Where the robot backs onto its charger, two copper contacts must sit protected in the rear wall. I need the recess that holds them.

The wall is 3 mm ABS, bowed to a radius of about 750 mm and leaning by 2.5 degrees. It has an opening 104 x 50 mm with 7 mm corners; its centre is the datum. The contacts are 36 x 32 mm and 6.35 mm thick, centred 24 mm to each side. Each has M4 threads 12 mm left and right of its middle, and an M5 brass post, 8 mm across flats, that leads the current out behind.

Every part of the contacts must lie below the wall's surface. The dock's springs press on each with up to 30 N, and 20 A flows. A contactor keeps them dead until they meet a charger. Indoor use; 400 a year.

The floor of the recess lies 9 mm deep, so contacts of 6.35 mm end 2.65 mm below the surface near the middle and 0.8 mm at their upper outer corners, so a flat plate laid over the recess can't bridge them. They are 12 mm apart. A key or a coin can still reach in and bridge them; only the contactor makes that harmless.

Each contact gets two 4.5 mm holes for its screws and an 11 mm hole in the middle. The brass post passes through that hole without touching, so the current joint is metal on metal and doesn't slacken when the plastic creeps.

The piece is pushed into the opening from inside. Its front edge follows the bowed wall flush, and a flange, 6 mm wide and 2 mm thick, is bonded behind the wall; that glue takes the dock's push. Side walls are 2 mm and the floor is 2.5 mm, with 0.7 degrees of draft toward the inside. It is injection-moulded in ABS to bond well to the wall, and its holes are drilled in a jig. The ABS is a flame-retardant grade, UL 94 V-0 at 1.5 mm, as the thinnest wall is 1.7 mm: plain ABS burns on once lit, and a worn contact can run hot at 20 A with nobody near.

The 3 mm rim ahead of the flange has 0.23 to 0.31 mm of play on each side of the opening. If it simply carried on the outline of the side walls, it would have only 0.04 to 0.12 mm, less than a moulding and a cut opening vary, and many pieces wouldn't go in. It would also widen toward the front by 0.04 mm a side, which is an undercut in the mould, so the rim tapers by 0.7 degrees toward its front edge instead. This leaves it 1.7 to 1.9 mm thick.

The part in CadQuery (millimetres):

```python
"""Charge panel, moulded in flame-retardant ABS (UL 94 V-0 at 1.5 mm).

Drawn as if in the robot's front wall, which has the same shape as the rear one: X points out through the wall, Z up.
The origin is on the floor under the robot's middle; the opening's centre lies at x = 463.9, y = 0, z = 147.
"""

import math
import cadquery as cq

SIDES = (1, -1)  # left, right
END, BOW_R = 468, 750  # the walls' plan at their foot
SILL, DRAFT, WALL = 53, 2.5, 3
DECK = 233
MOULD_DRAFT = 0.7
PANEL_PLAY = 0.35  # taken off the rim ahead of the flange; with its draft, 0.23 to 0.31 a side is left in the opening
Y, Z, WIDTH, HEIGHT, CORNER_R, DEPTH = 0, 147, 104, 50, 7, 9
PANEL_WALL, PANEL_FLOOR, PANEL_FLANGE = 2, 2.5, 6
CONTACT_Y, CONTACT_FIX = 24, 12
PANEL_HOLES = [  # d, across
    (4.5 if way else 11, side * CONTACT_Y + way * CONTACT_FIX) for side in SIDES for way in (-1, 0, 1)
]


def tan(degrees):
    return math.tan(math.radians(degrees))


def walls(inset):
    """All within the drafted, bowed wall, so far under its surface."""
    foot = BOW_R - inset
    top = foot - (DECK - SILL) * tan(DRAFT)
    return (
        cq.Workplane("XZ", origin=(END - BOW_R, 0, 0))
        .polyline([(0, SILL), (-foot, SILL), (-top, DECK), (0, DECK)])
        .close()
        .revolve(360, (0, 0), (0, 1))
    )


def panel_window(grow=0):
    return cq.Sketch().rect(WIDTH + 2 * grow, HEIGHT + 2 * grow).vertices().fillet(CORNER_R + grow)


def panel_prism(grow, x0, way=1):
    """The panel's outline from x0 out, that narrows toward the inside (way 1) or toward the front (-1)."""
    x1 = END + 2
    inner, outer = [panel_window(grow - way * (END - x) * tan(MOULD_DRAFT)) for x in (x0, x1)]
    return (
        cq.Workplane("YZ", origin=(x0, Y, Z))
        .placeSketch(inner, outer.moved(cq.Location(cq.Vector(0, 0, x1 - x0))))
        .loft(ruled=True)
    )


# The floor of the recessed panel, square to the bowed wall
floor_x = END - (Z - SILL) * tan(DRAFT) - DEPTH
seam = WALL + PANEL_WALL / 2  # rim and pocket meet within the flange

rim = panel_prism(-PANEL_PLAY, floor_x, -1).intersect(walls(0)).cut(walls(seam))

flange = (
    cq.Workplane("YZ", origin=(400, Y, Z))
    .placeSketch(panel_window(PANEL_FLANGE))
    .extrude(80)
    .intersect(walls(WALL))
    .cut(walls(WALL + PANEL_WALL))
)

# A pocket that fills its window from inside, flush with the wall, and is bonded by a flange behind it
piece = (
    panel_prism(0, floor_x - PANEL_FLOOR)
    .intersect(walls(seam))
    .union(flange)
    .union(rim)
    .cut(panel_prism(-PANEL_WALL, floor_x))
)

for d, across in PANEL_HOLES:
    hole = (
        cq.Workplane("YZ", origin=(floor_x, Y, Z))
        .center(across, 0)
        .circle(d / 2)
        .extrude(PANEL_FLOOR + 1, both=True)
    )
    piece = piece.cut(hole)

result = piece
```
